Between the two upper drives of a robot's left shoulder sits one link: the first drive swings it, and it holds the second. Origin on the second drive's axis, which runs along y; x outward, z up.

- First drive's output: faces outward at x = −66, z = 25, 43 mm across, with a 16 mm spigot, six M4 threads on a 32 circle and a 3 mm dowel on the same circle. Fixed parts lie round it, from 43.8 mm across outward, and reach x = −63.5.
- A driver must reach these screws along x, before the second drive is fitted.
- Second drive: body 62 mm, face at y = −29, running back to y = 30.5; pilot 47, eight M3 threads on a 56 circle. Its cable comes in from the first drive's centre.
- A fork turns round the link, from hanging 35° inward and 135° outward: cheeks at y = ±26, 86 mm across, with a 69 mm recess on to y = −33 in front; base 40.5 below the axis, reaching in to x = −28 as it hangs.
- Peak torque of each drive: 50 N m.
- 300 a year.

The screws at x = −66 lie right behind the second drive, so the link cannot be a closed ring. I leave its outer side open, facing outward and 30° up, and a light cover can close it later. Only a front sleeve stays whole, from y = −32 to −21, with a 1.8 mm wall; it stiffens the flange and lies beside the driver's way. A 40.5 mm bore gives the tool room.

The rest is a 78 mm ring, 50 wide, which leaves 1 mm to each cheek and 1.5 to the fork's base, and a stem that spreads to the first drive. This shape comes out of an investment mould in one piece of A356. After heat treatment the two seats are milled.

The M4 heads bear on 3 mm of metal at the bottom of counterbores. The second drive sits on a 3 mm flange with countersunk screws, and a groove in the wall of its bore lets its cable through.

CAD program (CadQuery, mm):

```python
"""Left shoulder link."""

import math
import cadquery as cq

SHOULDER_REACH = 66
SHOULDER_DROP = 25
LEAD_IN = 0.3
HOUSING_FACE = -0.5
SPIGOT_D = 16
SOCKET_X = 16.5
DOWEL_D, DOWEL_L, DOWEL_IN = 3, 8, 5

# The sizes of the small joint module
MODULE_D, PILOT_D, BOSS_D, FLANGE = 62, 47, 43, 3
MOUNT_R, MOUNT_M, MOUNT_COUNT = 28, 3, 8
OUT_R, OUT_M, OUT_COUNT = 16, 4, 6
FLANGE_TOP = HOUSING_FACE + FLANGE
LINK_FACE = FLANGE_TOP + 1  # where the driven link begins, round its boss

OUTPUT_SEAT = 3
CLEAR = {3: 3.4, 4: 4.5}
COUNTERBORE = {4: 7.6}
GAP = 1
SHOULDER_RING_D = 78
STOCK = 0.8
SLEEVE_WALL = 2.3
BACK_CUT = 3
CAST_SEAT = HOUSING_FACE - STOCK
ARM_SLOT = 26
SNAP_ANGLE = 15
ARM_FACE = 29.5
SHOULDER_COVER_TILT, SHOULDER_COVER_FROM = 30, -21
OUTPUT_TOP = 12


def oval(x, half_width, z0, z1, n, count=24, start=120):
    """Points round one section, from an angle on."""
    points = []
    for k in range(count):
        angle = math.radians(360 * (k + 0.5) / count + start)
        u, v = math.cos(angle), math.sin(angle)
        size = (abs(u) ** n + abs(v) ** n) ** (1 / n)
        points.append(cq.Vector(x, half_width * u / size, (z0 + z1 + (z1 - z0) * v / size) / 2))
    return points


def even(rows, count):
    """Rows at even steps, on curves that pass through the given ones and never overshoot them."""
    steps = [math.hypot(b[0] - a[0], max(abs(v - u) for u, v in zip(a[1:4], b[1:4]))) for a, b in zip(rows, rows[1:])]
    rates = [[(v - u) / h for u, v in zip(a, b)] for a, b, h in zip(rows, rows[1:], steps)]
    slopes = [rates[0], *([2 * p * q / (p + q) if p * q > 0 else 0 for p, q in zip(a, b)] for a, b in zip(rates, rates[1:])), rates[-1]]
    out = []
    for i in range(count):
        s, k = i * sum(steps) / (count - 1), 0
        while k < len(steps) - 1 and s > steps[k]:
            s, k = s - steps[k], k + 1
        t, h = s / steps[k], steps[k]
        out.append([(1 + 2 * t) * (1 - t) ** 2 * a + t * (1 - t) ** 2 * h * p + t * t * (3 - 2 * t) * b + t * t * (t - 1) * h * q
                    for a, b, p, q in zip(rows[k], rows[k + 1], slopes[k], slopes[k + 1])])
    return out


def body(rows):
    """A smooth solid along X through the rows."""
    wires = []
    for row in even(rows, 2 * len(rows)):
        points = oval(*row)
        edge = cq.Edge.makeSpline(points, periodic=True, parameters=list(range(len(points) + 1)))
        wires.append(cq.Wire.assembleEdges([edge]))
    return cq.Workplane(obj=cq.Solid.makeLoft(wires))


def shoulder_stem():
    face = LINK_FACE - SHOULDER_REACH
    return body([(face, 39, SHOULDER_DROP - 39, SHOULDER_DROP + 39, 2), (-48, 38, -15, 61, 2.2), (-20, 33, -27, 49, 3), (8, 31, -34, 36, 4)])


def shoulder_link_skin():
    """About the roll axis, X along the pitch axis, which lies above it."""
    half = ARM_SLOT - GAP
    side = (
        cq.Workplane("XY")
        .polyline([(0, half), (52, half), (58, 45), (0, 45)])
        .close()
        .revolve(360, (0, 0, 0), (0, 1, 0))
    )
    ring = cq.Workplane("XZ").circle(SHOULDER_RING_D / 2).extrude(half, both=True)
    return shoulder_stem().cut(side).cut(side.mirror("XZ")).union(ring)


def make_shoulder_link():
    # The outer part of the ring is a cover so that a driver reaches the screws behind it
    cover = (
        cq.Workplane("XY")
        .box(100, 200, 200, centered=(False, True, True))
        .translate((-MODULE_D / 2 * math.sin(math.radians(SNAP_ANGLE)), 0, 0))
        .rotate((0, 0, 0), (0, 1, 0), -SHOULDER_COVER_TILT)
    )
    boss = (
        cq.Workplane("YZ", origin=(-SHOULDER_REACH, 0, SHOULDER_DROP))
        .circle(BOSS_D / 2)
        .extrude(LINK_FACE + 1)
    )
    sleeve = (
        cq.Workplane("XZ", origin=(0, SHOULDER_COVER_FROM, 0))
        .circle(MODULE_D / 2 + SLEEVE_WALL)
        .extrude(ARM_FACE + FLANGE_TOP + SHOULDER_COVER_FROM)
        .faces("|Y")
        .edges()
        .chamfer(0.8)
    )
    link = shoulder_link_skin().cut(cover).union(boss).union(sleeve)

    # The bore that the module lies in, its machined seat, and the cable's opening
    room = (
        cq.Workplane("XZ", origin=(0, -ARM_FACE - CAST_SEAT, 0))
        .circle((MODULE_D + 1) / 2)
        .extrude(-100)
    )
    back = (
        cq.Workplane("XZ", origin=(0, -ARM_FACE - HOUSING_FACE, 0))
        .circle((MODULE_D + 0.6) / 2)
        .extrude(-BACK_CUT)
    )
    cable = cq.Workplane("XY").box(17, 60, 8, centered=False).translate((-37, 0, SOCKET_X - 4))
    link = link.cut(room).cut(cable).cut(back)

    # The pilot bore and the countersunk holes by which the link holds the module's housing
    flange = cq.Workplane("XZ", origin=(0, -ARM_FACE - FLANGE_TOP, 0))
    link = (
        link.copyWorkplane(flange)
        .pushPoints([(0, 0)])
        .cskHole(PILOT_D, PILOT_D + 2 * LEAD_IN, 90, depth=FLANGE + STOCK)
        .copyWorkplane(flange)
        .polarArray(MOUNT_R, 180 / MOUNT_COUNT, 360, MOUNT_COUNT)
        .cskHole(CLEAR[MOUNT_M], 2.24 * MOUNT_M, 90, depth=FLANGE + 1)
    )

    # The pilot, screw holes and dowel hole by which the link sits on the module's output
    inside = cq.Workplane("YZ", origin=(OUTPUT_TOP - SHOULDER_REACH, 0, SHOULDER_DROP))
    outside = cq.Workplane("ZY", origin=(-SHOULDER_REACH, 0, SHOULDER_DROP))
    access = inside.circle((2 * OUT_R + 8.5) / 2).extrude(48)
    link = (
        link.cut(access)
        .copyWorkplane(outside)
        .pushPoints([(0, 0)])
        .cskHole(SPIGOT_D, SPIGOT_D + 2 * LEAD_IN, 90, depth=OUTPUT_TOP + 1)
        .copyWorkplane(cq.Workplane("YZ", origin=(OUTPUT_TOP - SHOULDER_REACH, 0, SHOULDER_DROP)))
        .polarArray(OUT_R, 90, 360, OUT_COUNT)
        .cboreHole(CLEAR[OUT_M], COUNTERBORE[OUT_M], OUTPUT_TOP - OUTPUT_SEAT, depth=OUTPUT_TOP + 1)
    )
    r, depth = DOWEL_D / 2, DOWEL_L - DOWEL_IN + 0.5
    dowel = (
        cq.Workplane("XY", origin=(-SHOULDER_REACH, -OUT_R, SHOULDER_DROP))
        .polyline([
            (0, 0), (0, r + LEAD_IN), (LEAD_IN, r), (depth, r), (depth, r - 0.1), (depth + 0.6, r - 0.1),
            (depth + 0.6 + (r - 0.1) * math.tan(math.radians(20)), 0),
        ])
        .close()
        .revolve(360, (0, 0, 0), (1, 0, 0))
    )
    return link.cut(dowel)


result = make_shoulder_link()
```
